- Locks a sliding or turning member of a drilling machine: springs press the piston on it, oil lifts it off.
- Datum z = 0 is the clamped face, ground steel or machined iron; z points away from it. In four places the face is flat, in two it is the crown of a round of 220.
- Housing, cast iron: bore 36 from z = 0 to 31 (over the four flat faces only from z = 5, as the housing stands clear of them), then bore 82 to z = 69, where a flat cover closes it. Both bores have lead-ins for seals.
- Springs: four discs 80 x 41 x 4, which need 20 mm of length under the cover to give 18 kN. They must be kept central.
- Oil enters at z = 31 at up to 80 bar and must not leak either way.
- Released gap at the clamped face: 0.5 to 0.8 mm, so that the springs are not overworked.
- The clamped face must not be scored.
- Six in each machine, 240 a year.

A plain stepped piston does all of this in one piece, turned from bar. Bronze CuAl10 slides in iron bores and presses on the clamped face without scoring it. The stem's end is 34 mm across inside its chamfer, so 18 kN presses with 20 MPa on a flat face. On the round one it first bears along a line, where the bronze has to bed in; that is to be tested.

The stem is 33 long, which leaves a 2 mm gap over the bore's floor for the oil to enter. The oil acts on the ring between 82 and 36 mm, 4,263 mm². It needs 42 bar to balance the springs and gives 34 kN at 80 bar.

The head is 16 thick, so its top lies at 49 and leaves the springs their 20 mm. A 40 mm spigot centres the discs. It ends at 68.4, so the cover stops the piston after 0.6 mm.

Stem and head run with 0.05 mm of play. Each has a groove 4 wide and about 2.5 deep for an O-ring of 3 mm cord.

The model, in CadQuery:

```python
"""Clamp piston."""

import cadquery as cq

RUN = 0.05
PISTON_D = 82
PISTON_H = 16
STEM_D = 36
STEM_L = 33
DISC_PACK_H = 20
CLAMP_DEEP = STEM_L + PISTON_H + DISC_PACK_H
CLAMP_LIFT = 0.6  # the cover stops the piston, so that each disc works between 0.55 and 0.61 of its cone


def about(width, middle=0):
    return middle - width / 2, middle + width / 2


def stepped(start, *steps, lead=0.5):
    """A shaft from z = start through steps of (diameter, to z), with a lead-in at both ends."""
    profile, z = [], start
    for d, to in steps:
        profile += [(d / 2, z), (d / 2, to)]
        z = to
    first, last = steps[0][0] / 2, steps[-1][0] / 2
    points = [
        (0, start),
        (first - lead, start),
        (first, start + lead),
        *profile[1:-1],
        (last, z - lead),
        (last - lead, z),
        (0, z),
    ]
    return cq.Workplane("XZ").polyline(points).close().revolve(360, (0, 0), (0, 1))


def groove(ds, zs):
    """A turned groove or recess between two diameters."""
    return (
        cq.Workplane("XY", origin=(0, 0, zs[0]))
        .circle(ds[1] / 2)
        .circle(ds[0] / 2)
        .extrude(zs[1] - zs[0])
    )


piston = stepped(0, (STEM_D - RUN, STEM_L), (PISTON_D - RUN, STEM_L + PISTON_H), (40, CLAMP_DEEP - CLAMP_LIFT), lead=1)
for d, z in ((STEM_D, STEM_L - 12), (PISTON_D, STEM_L + PISTON_H / 2)):  # for O-rings of cord 3
    piston = piston.cut(groove((d - 5, d), about(4, z)))

result = piston
```
